- Trim ring around the power light of a toy quadcopter. It must hold the light's dome down for good.
- Datum: the craft's centre axis, heights from the floor.
- It lies in a dish of 13 mm radius with its floor at z 22.3. The floor is 1 mm thick and has three 1.6 mm holes at radius 10.3, at 90°, 210° and 330°. Its underside can be reached before assembly.
- The dome has a radius of 7.05 mm, and a flange of 8 mm radius and 1 mm thickness that rests on the same floor.
- The canopy around the dish crests at z 26.2; the ring should stay below that.
- Loads: finger pressure and 1 m drops.
- 100,000 a year, in a dark colour.

One ring can both trim and clamp. Its inner edge, at 7.15 mm radius, clears the dome by 0.1 mm and overlaps the 8 mm flange, which is trapped between ring and dish floor. The outer edge, at 12.9 mm, rests on the floor.

Screws would show, and glue could creep onto the dome. So three 1.4 mm pegs pass through the floor and are heat-staked below into heads of 2.2 x 0.6 mm. Each head overlaps its 1.6 mm hole by 0.3 mm all round. ABS softens and forms cleanly for this, and moulding gives ring and pegs in one shot.

The section arches up to z 25 at 9.1 mm radius, 1.2 mm below the canopy's crest. It is hollow underneath, with about 1 mm of wall at the crest, because a solid ring would sink as it cools.

The model, in CadQuery:

```python
"""Ring. The dark ring traps the dome's flange. Its pegs are heat-staked under the dish."""

import cadquery as cq

WALL = 1
ROOM = 0.1
DISH_R = 13
DISH_Z = 22.3
DISH = [(16.4, 25.9), (15.1, 24.1), (DISH_R, 22.7)]
PEG_R, PEG_D, PEG_HEAD = 10.3, 1.4, (2.2, 0.6)
RING_CREST = (9.1, 25)
DOME_R = 7.05
DOME_EDGE = 23.9
DOME_FLANGE_R = 8
DOME_T = 1
staked = True

outer, eye, (crest_r, crest_z) = DISH_R - ROOM, DOME_R + ROOM, RING_CREST
flange_top, under = DISH_Z + DOME_T, DISH_Z - WALL
head_d, head_h = PEG_HEAD
ring = (
    cq.Workplane("XZ")
    .moveTo(outer, DISH[-1][1] + 0.1)
    .threePointArc((11.3, 24.1), (crest_r + 0.3, crest_z - 0.04))
    .threePointArc((crest_r - 0.1, crest_z), (crest_r - 0.45, crest_z - 0.15))
    .lineTo(eye, DOME_EDGE)
    .lineTo(eye, flange_top)
    .lineTo(DOME_FLANGE_R, flange_top)
    .lineTo(crest_r, crest_z - WALL)
    .threePointArc((10.8, 23.35), (outer - 1.1, DISH_Z))
    .lineTo(outer, DISH_Z)
    .close()
    .revolve(360, (0, 0, 0), (0, 1, 0))
)

peg_spots = cq.Workplane("XY", origin=(0, 0, under)).polarArray(PEG_R, 90, 360, 3)
pegs = peg_spots.circle(PEG_D / 2).extrude(DOME_EDGE - under, combine=False)
if staked:
    heads = peg_spots.circle(head_d / 2).extrude(-head_h, combine=False)
else:
    heads = peg_spots.circle(PEG_D / 2).extrude(-head_h * (head_d / PEG_D) ** 2, combine=False)

result = ring.union(pegs).union(heads)
```
